A robot arm's shoulder has an opening through which a motor and its belt are fitted. Please design what closes it.

Take the joint axis, at the flat seat round the opening, as datum. The motor's axis is parallel to it, 62 mm away. The opening follows a 61 mm radius about the joint and 46 about the motor, joined by tangents; the flat seat ends at 68 and 53. Four lugs for fixing stand into the opening. Three are 60.5 from the joint axis, at 85° to either side of the line to the motor and directly opposite it. The fourth is 45.5 from the motor's axis, 25° clockwise from that line as seen from outside.

The motor is 60 square up to 35 above the seat, then 54 round up to 57. Cable loops beside it reach 40, and the lead into the side of its round end 48. Keep out a 1 mm wire (IP40). It comes off for service and sees only knocks. 800 a year.

It carries nothing and has to be light, closed and easy to take off, so I mould it in ABS with 2.5 mm walls. 800 a year justifies the tool, and the screw posts come with the shot.

The rim is 67 and 52 mm in radius, just inside the seat's edge. The cover is 63 high, which leaves 3.5 mm over the motor's end. The sides lean in to radii of 42 and 44 at the top, so it draws easily from the mould, and the top edge is rounded by 18.

Four M4 screws go into the lugs, on floors 2.5 thick. The lugs lie only 6.5 mm inside the rim and the wall leans over them, so a closed well would break through it and leave a ragged edge. Each well therefore opens outward through the wall, which also lets a straight key in.

The part in CadQuery (millimetres):

```python
"""Shoulder cover, in the shoulder's frame: the seat is the plane y = 48, the joint's axis crosses it at x = -75, z = 335, and the cover rises toward +y.
The line from the joint to the motor runs 50 degrees below +x."""

import math
import cadquery as cq

J2_AHEAD, J2_HEIGHT = 75, 335
CLEAR = 4.5  # M4
CAP_HEAD = 7
DRAFT = math.tan(math.radians(1.5))
COVER_WALL = 2.5


def polar(r, angle, centre=(0, 0)):
    return centre[0] + r * math.cos(math.radians(angle)), centre[1] + r * math.sin(math.radians(angle))


PITCH, SMALL, LARGE, LENGTH = 5, 24, 32, 265  # the belt and its pulleys


def pitch_radius(teeth):
    return teeth * PITCH / (2 * math.pi)


def centres():
    """The distance between the pulleys that takes up the belt."""
    big, small = pitch_radius(LARGE), pitch_radius(SMALL)
    free = LENGTH - math.pi * (big + small)
    return (free + math.sqrt(free ** 2 - 8 * (big - small) ** 2)) / 4


HOOD_Y, HOOD_TOP, HOOD_R, HOOD_TOP_R = 48, 111, (67, 52), (42, 44)  # the motor cover on the far side
J2_MOTOR = (centres(), 0)
HOOD_SEAT = cq.Plane(
    origin=(-J2_AHEAD, HOOD_Y, J2_HEIGHT),
    xDir=(polar(1, -50)[0], 0, polar(1, -50)[1]),
    normal=(0, 1, 0),
)
HOOD_ANGLES = (-85, -180, -275, -25)  # three screws round the joint's axis, one round the motor's
HOOD_SCREWS = [polar(HOOD_R[0] - 6.5, a) for a in HOOD_ANGLES[:3]] + [polar(HOOD_R[1] - 6.5, HOOD_ANGLES[3], J2_MOTOR)]
COVER_FLOOR = 2.5


def hull(z, a, ra, b, rb):
    """Two circles and their tangents, at a height above the seat."""
    way = math.degrees(math.atan2(b[1] - a[1], b[0] - a[0]))
    turn = math.degrees(math.acos((ra - rb) / math.dist(a, b)))
    return (
        cq.Workplane(HOOD_SEAT)
        .workplane(offset=z)
        .moveTo(*polar(ra, way + turn, a))
        .threePointArc(polar(ra, way + 180, a), polar(ra, way - turn, a))
        .lineTo(*polar(rb, way - turn, b))
        .threePointArc(polar(rb, way, b), polar(rb, way + turn, b))
        .close()
        .val()
    )


def lofted(outlines, ruled=True):
    """A solid through outlines."""
    return cq.Workplane(obj=cq.Solid.makeLoft(outlines, ruled))


def scallop(at, way, r, z0, z1):
    """A drafted post or well round a screw, drawn out through the wall in the direction of way."""
    out = polar(3 * WELL, way, at)
    return lofted([hull(z, at, r + more, out, r + more + 1) for z, more in ((z0, 0), (z1, SLANT))])


def cup(less):
    """A drafted cup, smaller by less all round, with a round edge at its top."""
    outlines = []
    for rise, share in ((0, 0), (0.5, 0.4), (1, 1)):
        ra, rb = (r + share * (top - r) - less for r, top in zip(HOOD_R, HOOD_TOP_R))
        outlines.append(hull(rise * (HEIGHT - less), (0, 0), ra, J2_MOTOR, rb))
    return lofted(outlines, ruled=False).clean().faces(">Y").edges().fillet(18 - less)


HEIGHT = HOOD_TOP - HOOD_Y
WELL, SLANT = CAP_HEAD / 2 + 0.5, HEIGHT * DRAFT

# the core's part, less the posts for the screws
room = cup(COVER_WALL)
for at, way in zip(HOOD_SCREWS, HOOD_ANGLES):
    room = room.cut(scallop(at, way, WELL + 1.6, 0, HEIGHT))

result = cup(0).cut(room)

# the wells and holes that sink the screws: each well opens through the wall
for at, way in zip(HOOD_SCREWS, HOOD_ANGLES):
    hole = cq.Solid.makeCone(
        CLEAR / 2, CLEAR / 2 + 0.1, COVER_FLOOR, HOOD_SEAT.toWorldCoords(at), HOOD_SEAT.zDir
    )
    well = scallop(at, way, WELL, COVER_FLOOR, HEIGHT + 5).union(cq.Workplane(obj=hole))
    result = result.cut(well)
```
